For yaw stability a 1.6 m aeroplane needs an upright tail surface of about 0.03 m² including its rudder, 3,000 a year. Taking distances aft from the nose and up from the belly, it stands on a body whose seat slopes from 158 mm up at 805 aft to 95 up at 1053; a foam key on the seat, 7 mm high, runs from 870 to 929, and a round hole 4 mm across at 935 goes down to 107. The rudder turns about a line at 1005 between heights 122 and 271, on two hinges with 3 mm shanks at 145 and 248. Its servo, 23 x 12 mm and 32 over the lugs, is let into the left face with its shaft upright at 959 aft and its lugs 174 up, and its lead and a 10.4 x 4.2 mm plug come up from the body at 948. The worst side load is 13 N, about 80 mm above the seat.

Side load sets the structure: 13 N x 80 mm is about 1 N m at the seat. A 4 mm carbon rod could carry all of it at 1,040 / 6.3 = 165 MPa, so EPO foam is steam-moulded round a rod that runs from 107 to 277 mm up and enters the body by about 18 mm. That short end can't pass the moment on: it would press the body's foam with 6 x 1,040 / (4 x 18²) = 4.8 MPa, and EPO yields at about 0.2. So the fin must be glued over its whole seat, where the foam's section modulus of roughly 10,000 mm³ brings the stress to 1,040 / 10,000 = 0.1 MPa. The rod backs the foam above, which the servo's pocket weakens. Moulding the rod in saves drilling a long, straight hole.

Ahead of the rod the fin is cored from the root to a 3.2 mm skin. The same hollow drops over the body's key and sets the fin straight for gluing. Behind the rod the foam stays solid, because servo and hinges need it.

The servo's pocket and the groove for lead and plug both open to the left, so one half of the mould forms them. The rudder's gap leaves fixed foam above and below it. Hinge holes, 3.1 mm across and about 14 deep, are drilled afterwards.

The part in CadQuery (millimetres):

```python
"""Fin."""

import math
import cadquery as cq

DRAFT = 1.5
TRAILING_EDGE = 3  # the thinnest foam that fills
SKIN = 3.2
FIN_ROOT, FIN_END = (158, 95, 805, 1053, 29), (282, 282, 915, 1053, 16)
FIN_TIP = [FIN_END, (291, 291, 924, 1053, 15), (298, 298, 937, 1053, 12.5), (303, 303, 956, 1053, 9), (306, 306, 990, 1052, 4.5)]
FIN_ROOM = (929.5, 262)  # y, z where the hollow ends that is cored from the root
FIN_ROD_Y, FIN_ROD_Z, FIN_ROD_D, FIN_LEAD_Y = 935, (107, 277), 4, 948
FIN_GROOVE = (0.5, 5.7)
RUDDER_Y = 1005
RUDDER_Z = (122, 271)
RUDDER_HINGES = (145, 248)
RUDDER_HORN = 188
HINGE_D = 3
HINGE_L = 14
HINGE_GAP = 0.4
HORN_T = 2
WIRE_R = 2.5
WIRE_CROSS = 2.4
LINK_L = 46
STOPPER_HOLE = 2.2
STOPPER_PLAY = 0.2
SERVO_L = 22.8
SERVO_W = 12.2
SERVO_EARS = 32.3
SERVO_EAR_T = 2.5
SERVO_UP = 6.8
SERVO_DOWN = 15.9
SERVO_AX = 6.1
ARM_Z = 14.2
RUDDER_SERVO_X = 3.6


def lean(angle):
    return math.tan(math.radians(angle))


def between(a, b, share):
    """The row that lies at a share of the way from row a to row b."""
    return tuple(p + (q - p) * share for p, q in zip(a, b))


def cuboid(x0, x1, y0, y1, z0, z1):
    return cq.Workplane("XY", origin=(x0, y0, z0)).box(x1 - x0, y1 - y0, z1 - z0, centered=False)


def pocket(y0, y1, z0, z1, narrow, wide):
    """A rectangular pocket, true at x = narrow and opening with draft toward x = wide."""
    more = 2 * (wide - narrow) * lean(DRAFT)
    return (
        cq.Workplane("YZ", origin=(narrow, (y0 + y1) / 2, (z0 + z1) / 2))
        .rect(y1 - y0, z1 - z0)
        .workplane(offset=wide - narrow)
        .rect(y1 - y0 + more, z1 - z0 + more)
        .loft(ruled=True)
    )


def foil_point(u, chord, thick, side):
    """Distance from the nose and height of a NACA four-digit section's upper (1) or lower (-1) skin; u is the root of the chord's share."""
    s = u * u
    half = 5 * (thick - 0.35 * TRAILING_EDGE) * (0.2969 * u - 0.126 * s - 0.3516 * s ** 2 + 0.2843 * s ** 3 - 0.1036 * s ** 4)
    nose_draft = 0.08 * thick * (u - s)
    return cq.Vector(chord * s + nose_draft, side * (half + s * TRAILING_EDGE / 2), 0)


def fin_section(row, inset=0.0, end=1.0):
    """The section's outline, moved in by inset and cut off at the share end."""
    z0, z1, front, rear, thick = row
    chord = rear - front

    def put(s, h):
        return cq.Vector(h, front + s, z0 + (z1 - z0) * s / chord)

    skins = []
    for side in (1, -1):
        points, first = [put(1.25 * inset, 0)], 0.03 * inset
        for k in range(1, 15):
            u = first + (math.sqrt(end) - first) * k / 14
            p, ahead = (foil_point(v, chord, thick, side) for v in (u, u + 1e-4))
            way = (ahead - p).normalized()
            points.append(put(p.x + inset * side * way.y * (k < 14), p.y - inset * side * way.x))
        skins.append(cq.Edge.makeSpline(points, parameters=list(range(15))))
    tail = cq.Edge.makeLine(skins[0].endPoint(), skins[1].endPoint())
    return cq.Wire.assembleEdges([skins[0], tail, skins[1]])


def fin_panel():
    return cq.Workplane(obj=cq.Solid.makeLoft([fin_section(FIN_ROOT), fin_section(FIN_END)], True))


def fin_tip():
    return cq.Workplane(obj=cq.Solid.makeLoft([fin_section(row) for row in FIN_TIP], False))


def fin_room(wall=SKIN):
    rows = [between(FIN_ROOT, FIN_END, share) for share in (-0.8, 1)]
    room = cq.Solid.makeLoft([fin_section(row, inset=wall, end=0.7) for row in rows], True)
    return cq.Workplane(obj=room).intersect(cuboid(-30, 30, 700, FIN_ROOM[0], 60, FIN_ROOM[1]))


def servo_pockets():
    rod_x = HORN_T / 2 + STOPPER_PLAY + STOPPER_HOLE
    arm_x = rod_x - WIRE_R - WIRE_CROSS / 2
    y, z = RUDDER_Y - LINK_L, RUDDER_HORN + arm_x - ARM_Z
    floor = RUDDER_SERVO_X - SERVO_W / 2
    ear = (SERVO_EARS - SERVO_L) / 2
    return [
        pocket(y + y0, y + y1, z + z0, z + z1, floor, floor + 22)
        for z0, z1, y0, y1 in (
            (-SERVO_DOWN, SERVO_UP, -SERVO_AX, SERVO_L - SERVO_AX),
            (-0.1, SERVO_EAR_T + 0.1, -SERVO_AX - ear - 0.2, SERVO_L - SERVO_AX + ear + 0.2),
            (SERVO_UP - 0.1, ARM_Z + 3.5, -10, 10.5),
        )
    ]


def fin_hollows():
    """The rudder servo's pocket and the groove for its lead and plug, on the left face"""
    floor, half = FIN_GROOVE
    return [*servo_pockets(), pocket(FIN_LEAD_Y - half, FIN_LEAD_Y + half, 100, RUDDER_HORN - ARM_Z - 8, floor, 20)]


def make_fin_rod():
    return (
        cq.Workplane("XY", origin=(0, FIN_ROD_Y, FIN_ROD_Z[0]))
        .circle(FIN_ROD_D / 2)
        .extrude(FIN_ROD_Z[1] - FIN_ROD_Z[0])
    )


def hinge_hole(z):
    """A blind hole with the drill's point."""
    r, depth = (HINGE_D + 0.1) / 2, HINGE_L + 0.5
    return (
        cq.Workplane("XY", origin=(0, RUDDER_Y, z))
        .polyline([(0, 2), (r, 2), (r, -depth), (0, -depth - r / lean(59))])
        .close()
        .revolve(360, (0, 0, 0), (0, 1, 0))
    )


def make_fin():
    fin = fin_panel().union(fin_tip())
    fin = fin.cut(cuboid(-20, 20, RUDDER_Y - HINGE_GAP, 1100, *RUDDER_Z))
    for hollow in (fin_room(), *fin_hollows(), make_fin_rod(), *(hinge_hole(z) for z in RUDDER_HINGES)):
        fin = fin.cut(hollow)
    return fin


result = make_fin()
```
